This is the left half of a split antenna head on top of a drone's mast. The halves meet at x = 0. Origin: the mast's axis at the head's mid-height; y forward, z up.

- The mast, a 10 mm tube, ends at z = -6 and is glued into this half. Two coaxial cables leave its top.
- Two antenna blades, 1 mm thick, lie centred on x = 0 at y = -37, one up and one down. Each widens from 5 mm at z = ±1 to 54 mm at ±50, before its corners are rounded, and has a 2.4 mm hole at z = ±7.5.
- A 1.6 mm spring wire, 160 mm long, starts at (-2, -17, -9) and points left, 34° forward and 2° down. It is glued into this half too.
- A feed board, 12 x 8 mm, goes on the left wall at y = -26.
- The right half has screw holes at (y, z) = (-37, ±7.5) and (-11, 7.5).

Wind load is about 1 N. It must be light and not conduct. 300 a year.

A slanted wire, two blades and a tube meet in one small shell. Printing in PA12 powder forms all their seats at once, and the nylon does not disturb the antennas.

The half is a box 55.5 mm long, 24 mm high and 7.5 mm deep with 1.2 mm walls. Behind the blades the wall is 1 mm thicker. A half collar, 12.5 mm across, runs 24 mm down the mast, so the 10.2 mm bore surrounds the tube over 30 mm. It is 0.2 mm wider than the tube and does not grip it: the glue between them stops the head turning or sliding off. A lip over the tube's end, open to 8 mm, keeps the cables off its edge.

Each blade lies 0.5 mm deep in this half, in recesses cut to its outline in the rim and the screw bosses. Two of the three screws pass through the blades' holes, so the blades cannot pull out. The bosses are 6.4 mm across with 1.7 mm pilots for 2.2 mm thread-forming screws. The wire is glued into a 2 mm hole, with an extra boss along its line.

CAD program (CadQuery, mm):

```python
"""Head left."""

import math
import cadquery as cq

WALL = 1.2  # printed covers
PILOT = 1.7  # for 2.2 mm thread-forming screws
LEAD_IN = 0.4
PRINT_FIT = 0.4
MAST_D = 10
MAST_BORE = 9
MAST_LENGTH = 158
MAST_Z = 195
HEAD_Z, HEAD_X, HEAD_FRONT, HEAD_REAR, HEAD_H, COLLAR_D, COLLAR_L = 359, 7.5, 6.5, -49, 24, 12.5, 24
BOW_Y, BOW_TIP, BOW_ROOT, BOW_T, BOW_SCREW = -37, (27, 50), (2.5, 1), 1, 7.5  # half width and height of a blade's two ends
HEAD_SCREWS = [(BOW_Y, BOW_SCREW), (BOW_Y, -BOW_SCREW), (-11, 7.5)]
WHISKER_D, WHISKER_ROOT, WHISKER_SWEEP, WHISKER_RISE = 1.6, (2, -17, -9), 34, -2
ALONG_X = "YZ"  # points are (y, z)
CENTRE = [(0, 0)]


def sin(degrees):
    return math.sin(math.radians(degrees))


def cos(degrees):
    return math.cos(math.radians(degrees))


def symmetric(half):
    """A whole outline from its right half."""
    return half + [(-x, y) for x, y in reversed(half)]


def block(x, y, z):
    size = (x[1] - x[0], y[1] - y[0], z[1] - z[0])
    return cq.Workplane("XY").box(*size, centered=False).translate((x[0], y[0], z[0]))


def boss(points, d, z0, z1, plane="XY"):
    return cq.Workplane(plane).workplane(offset=z0).pushPoints(points).circle(d / 2).extrude(z1 - z0)


def seat(d, mouth, floor):
    """A bore with a lead-in at its mouth."""
    lead_in = cq.Solid.makeCone(d / 2 + LEAD_IN, d / 2, LEAD_IN, cq.Vector(0, 0, mouth))
    return boss(CENTRE, d, mouth, floor).union(cq.Workplane(obj=lead_in))


def head_half():
    """One side of the mast head: it surrounds the mast, grips the two bow-tie blades and carries a whisker."""
    top, mast_top = HEAD_H / 2, MAST_Z + MAST_LENGTH - HEAD_Z
    heading = (-cos(WHISKER_SWEEP) * cos(WHISKER_RISE), sin(WHISKER_SWEEP) * cos(WHISKER_RISE), sin(WHISKER_RISE))
    wire = cq.Plane(origin=(-WHISKER_ROOT[0], *WHISKER_ROOT[1:]), normal=heading)

    shell = block((-HEAD_X, 0), (HEAD_REAR, HEAD_FRONT), (-top, top)).edges("|X").fillet(2)
    grip = block((-HEAD_X - 1, 0), (BOW_Y - 8.5, BOW_Y + 8.5), (-top, top))
    cavity = (
        block((WALL - HEAD_X, 0), (HEAD_REAR + WALL, HEAD_FRONT - WALL), (WALL - top, top - WALL))
        .edges("|X")
        .fillet(1)
    )
    body = (
        shell.union(grip)
        .cut(cavity)
        .union(boss(CENTRE, COLLAR_D, -top - COLLAR_L, mast_top + 1.5))
        .union(boss(HEAD_SCREWS, 6.4, -HEAD_X, 0, ALONG_X))
        .union(boss(CENTRE, 5, 1.5, 5.5, wire))
        .cut(block((0, HEAD_X), (HEAD_REAR, HEAD_FRONT), (-top - COLLAR_L, top)))
        .cut(seat(MAST_D + PRINT_FIT / 2, -top - COLLAR_L, mast_top))
        .cut(boss(CENTRE, MAST_BORE - 1, mast_top, mast_top + 2))  # keeps the cables off the tube's edge
        .cut(boss(CENTRE, WHISKER_D + PRINT_FIT, -1, 12, wire))
    )
    for way in (1, -1):
        outline = [(BOW_Y + y + math.copysign(PRINT_FIT, y), way * z) for y, z in BOW_OUTLINE]
        body = body.cut(cq.Workplane(ALONG_X).polyline(outline).close().extrude(BOW_T / 2, both=True))
    return body


BOW_OUTLINE = symmetric([BOW_ROOT, BOW_TIP])

result = head_half().cut(boss(HEAD_SCREWS, PILOT, 1 - HEAD_X, 0, ALONG_X))
```
